An air cylinder slides the door of a wafer load port on rails, and this part joins its rod to an ear on the door so that the rod pulls without being pushed sideways. The rod ends in an M6 thread that stands 11.4 mm out of a thin nut and a 12 mm washer; from the washer's face the ear is 12 mm thick, with a 9 mm hole, and it needs 0.5 mm of float to every side but hardly any along the rod. Shutting pulls with (201 - 28) mm² x 0.43 MPa = 74 N through this part, while opening pushes through the washer. Beyond the ear there is room for 8.9 mm of length and 7 mm of radius, and 400 are needed a year.

The rails guide the door, so the rod must be free to sit a little off centre. I turn a headed sleeve from stainless 303, which cuts well and needs no plating, then tumble and passivate it. Its 8 mm barrel has 0.5 mm all round in the ear's 9 mm hole. The barrel is 12.1 mm long, so when the sleeve is screwed against the washer and locked by the nut, the 12 mm ear keeps 0.1 mm of play and can shift sideways. The M6 thread runs right through, and the rod fills 11.4 mm of it. The head is 12 mm across and 4 mm thick, within the room behind the ear, and overlaps the hole by 1.5 mm. The pull spreads to 74 N / 49 mm² = 1.5 N/mm². Flats 10 mm apart take the spanner that fits the M6 nut. They stop 0.9 mm short of the ear, so a full ring still bears on it.

CAD program (build123d, mm):

```python
"""Small rod sleeve."""

from build123d import *

SIDES = (-1, 1)


def pair(half, middle=0):
    return (middle - half, middle + half)


ROUND_16 = dict(bore=16, stroke=50, d=20, cap=12, dead=52, nose=16, nose_l=17, rod=6, neck=22, thread=16, port=5)
SLEEVE = {6: (8, 12), 8: (11, 16)}  # for each rod: barrel, head
LUG_T = 12
SLEEVE_HEAD_T = 4
SLEEVE_FLAT_Z = 13
SLEEVE_END_PLAY = 0.1
HANG = (Align.CENTER, Align.CENTER, Align.MAX)
TURNS = {"+X": (0, 90, 0), "-X": (0, -90, 0), "+Y": (-90, 0, 0), "-Y": (90, 0, 0), "+Z": (0, 0, 0), "-Z": (180, 0, 0)}


def at(way, level, point=(0, 0), turn=0):
    """A place on the face that looks that way and lies at that level; its z points out of the face."""
    xyz = list(point)
    xyz.insert("XYZ".index(way[1]), level)
    return Pos(*xyz) * Rot(*TURNS[way]) * Rot(0, 0, turn)


def block(xs, ys, zs, mode=Mode.ADD):
    with Locations((sum(xs) / 2, sum(ys) / 2, sum(zs) / 2)):
        Box(abs(xs[1] - xs[0]), abs(ys[1] - ys[0]), abs(zs[1] - zs[0]), mode=mode)


def disc(d, zs, mode=Mode.ADD):
    with Locations((0, 0, sum(zs) / 2)):
        Cylinder(d / 2, abs(zs[1] - zs[0]), mode=mode)


def drill(places, d, depth):
    with Locations(*places):
        Cylinder(d / 2, depth, align=HANG, mode=Mode.SUBTRACT)


def tap_through(places, m, thickness):
    drill(places, m, thickness)


m = ROUND_16["rod"]

barrel, head = SLEEVE[m]
neck = LUG_T + SLEEVE_END_PLAY
with BuildPart() as sleeve:
    disc(barrel, (0, neck))
    disc(head, (neck, neck + SLEEVE_HEAD_T))
    for side in SIDES:  # spanner flats
        block((side * (head / 2 - 1), side * head), pair(head), (SLEEVE_FLAT_Z, neck + SLEEVE_HEAD_T), Mode.SUBTRACT)
    tap_through([at("-Z", 0)], m, neck + SLEEVE_HEAD_T)

result = sleeve.part
```
